In a holding brake, springs press a moving plate against a friction disc, and a magnet pulls it back by 0.2 mm. Design that plate. Datum: its disc-side face, thickness toward the magnet.

- Magnet poles: rings from 40 to 58 mm and from 86 to 105.8 mm across. The flux to be carried is 1.4 mWb.
- Springs: six of 90 N on a 96 mm circle. Disc lining: 77 to 89 mm across.
- Three fixed posts, 7 mm across, on a 97 mm circle from 45 degrees, guide the plate and stop it turning. It takes 7.9 N m.
- A splined hub reaches inside: 43.1 mm across at the datum, 38 mm at 4 mm. It turns at 2000 rpm and must never touch.
- Housing bore at least 109 mm.
- 6,000 a year.

The plate is part of the magnetic circuit, so it is mild steel S235. It is blanked from plate and ground on both faces, since the working gap is only 0.2 mm.

Thickness follows from the flux. It crosses the plate at the edge of the inner pole, through π × 58 × t. With 4.8 mm that is 875 mm², or 1.6 T, about where this steel saturates.

The hub needs room, but a plain wide bore would cut into the inner pole's face. So the bore is a cone: 45 mm on the disc side, narrowing to 40 mm just before the magnet side. The hub clears it by about 0.8 mm, and the whole pole stays covered.

Three open notches, 7.3 mm wide, slide on the posts with 0.3 mm of play. Each post takes 7.9 / 0.0485 / 3 = 54 N. The outside is 104 mm.

The part in CadQuery (millimetres):

```python
"""Armature."""

import cadquery as cq

CHAMFER = 0.5
BRAKE_BORE = 40
SPACER_FIRST = 45
SPACERS = 3
BRAKE_PCD = 97
ARMATURE_D, ARMATURE_T, ARMATURE_MOUTH, NOTCH_W = 104, 4.8, 45, 7.3

notches = (
    cq.Workplane("XY")
    .polarArray(BRAKE_PCD / 2 + 5, SPACER_FIRST, 360, SPACERS)
    .slot2D(10 + NOTCH_W, NOTCH_W)
    .extrude(ARMATURE_T)
)

armature_blank = (
    cq.Workplane("XY")
    .circle(ARMATURE_D / 2)
    .circle(BRAKE_BORE / 2)
    .extrude(ARMATURE_T)
    .cut(notches)
)

ARMATURE_CONE = [(ARMATURE_MOUTH, 0), (BRAKE_BORE, ARMATURE_T - CHAMFER)]  # clears the hub's nose, and leaves the whole pole face

cone = (
    cq.Workplane("XZ")
    .polyline([(0, 0), *[(d / 2, z) for d, z in ARMATURE_CONE], (0, ARMATURE_T - CHAMFER)])
    .close()
    .revolve(360, (0, 0, 0), (0, 1, 0))
)

armature = armature_blank.cut(cone)

result = armature
```
